- Links the two stages of a planetary reducer: three planets push it round, and it turns the next stage's sun.
- Datum: the face toward that sun; z points to the planets.
- Sun: its end is an 18-tooth, module 1 spline with tips ground to 18.04 mm, from z 0 to 4.5. The joint must be tight. A loose 15 mm washer lies on its end.
- Planet pins: three, 10 mm h6, on a 42 mm circle, fixed here only. The planets' middle is at z 10.5, and their 16 mm washers rest at z 5.
- A fixed cup surrounds it, 62 mm inside, with its floor at z -1. The carrier floats and has no bearing.
- Peak torque 12.2 N m at up to 530 rpm, in grease.
- 400 pieces a year.

With the washers at z 5 and the cup's floor 1 mm behind the datum, this can only be a thin disc. It is 5 mm thick and 60 mm across, which leaves 1 mm to the cup's wall.

The pins stand out on one side, so their holes are the critical point. Each carries 12.2/(3 x 0.021) = 194 N, about 8 mm from the middle of its seat. Over the 4.2 mm that really bear, the pressure peaks just under 60 MPa, easy for 42CrMo4 without hardening. The holes are reamed to 9.97 mm for a press fit.

The disc is turned and its internal spline broached through. The sun's tips press into 18 mm roots and centre it, while the flanks have 0.02 mm of room, so the press fit doesn't depend on them. The 16 mm opening between the spline's teeth clears the 15 mm washer.

The part in CadQuery (millimetres):

```python
"""First carrier."""

import math
import cadquery as cq

FINE_EDGE = 0.3  # broken edges
MODULE, PRESSURE_ANGLE, BACKLASH = 1, 20, 0.04  # backlash is what each wheel's teeth are thinned by
SUN_TEETH, PLANET_TEETH, PLANETS = 18, 24, 3
PIN_CIRCLE = MODULE * (SUN_TEETH + PLANET_TEETH)
SPLINE_D, SPLINE_BORE = MODULE * SUN_TEETH, MODULE * (SUN_TEETH - 2)
PIN_D = 10
PIN_SEAT = PIN_D - 0.03
CARRIER_D = 60
CARRIER_T = 5


def polar(radius, degrees):
    return radius * math.cos(math.radians(degrees)), radius * math.sin(math.radians(degrees))


def angles(count, start=0.0):
    return [start + 360 * k / count for k in range(count)]


def flank(teeth, thinning, root_d, tip_d, steps=2):
    """Radius and half angle of an involute tooth, from the root or the base circle to the tip."""
    def involute(angle):
        return math.tan(angle) - angle
    pressure = math.radians(PRESSURE_ANGLE)
    base = MODULE * teeth / 2 * math.cos(pressure)
    half = (math.pi / 2 - thinning / MODULE) / teeth + involute(pressure)
    low = max(base, root_d / 2)
    radii = [low + (tip_d / 2 - low) * k / steps for k in range(steps + 1)]
    return [(r, math.degrees(half - involute(math.acos(base / r)))) for r in radii]


def gear_sketch(teeth, thinning, root_d, tip_d, start=0.0):
    """A spur gear's outline, with a tooth at the start angle."""
    side, root = flank(teeth, thinning, root_d, tip_d), root_d / 2
    foot, step = side[0][1], 360 / teeth
    outline = cq.Workplane("XY").moveTo(*polar(root, start - foot))
    for at in angles(teeth, start):
        rising, falling = [polar(r, at - a) for r, a in side], [polar(r, at + a) for r, a in side[::-1]]
        outline = (
            outline.lineTo(*rising[0])
            .threePointArc(rising[1], rising[2])
            .threePointArc(polar(tip_d / 2, at), falling[0])
            .threePointArc(falling[1], falling[2])
            .lineTo(*polar(root, at + foot))
            .threePointArc(polar(root, at + step / 2), polar(root, at + step - foot))
        )
    return outline.close()


SPLINE_BROACH = dict(teeth=SUN_TEETH, thinning=BACKLASH / 2, root_d=SPLINE_BORE - 0.4, tip_d=SPLINE_D)


carrier = (
    cq.Workplane("XY")
    .circle(CARRIER_D / 2)
    .circle(SPLINE_BORE / 2)
    .extrude(CARRIER_T)
    .faces("|Z")
    .edges()
    .chamfer(FINE_EDGE)
    .cut(gear_sketch(**SPLINE_BROACH).extrude(CARRIER_T))
    .faces(">Z")
    .workplane(origin=(0, 0, CARRIER_T))
    .polarArray(PIN_CIRCLE / 2, 0, 360, PLANETS)
    .cskHole(PIN_SEAT, PIN_SEAT + 2 * FINE_EDGE, 90)
)

result = carrier
```
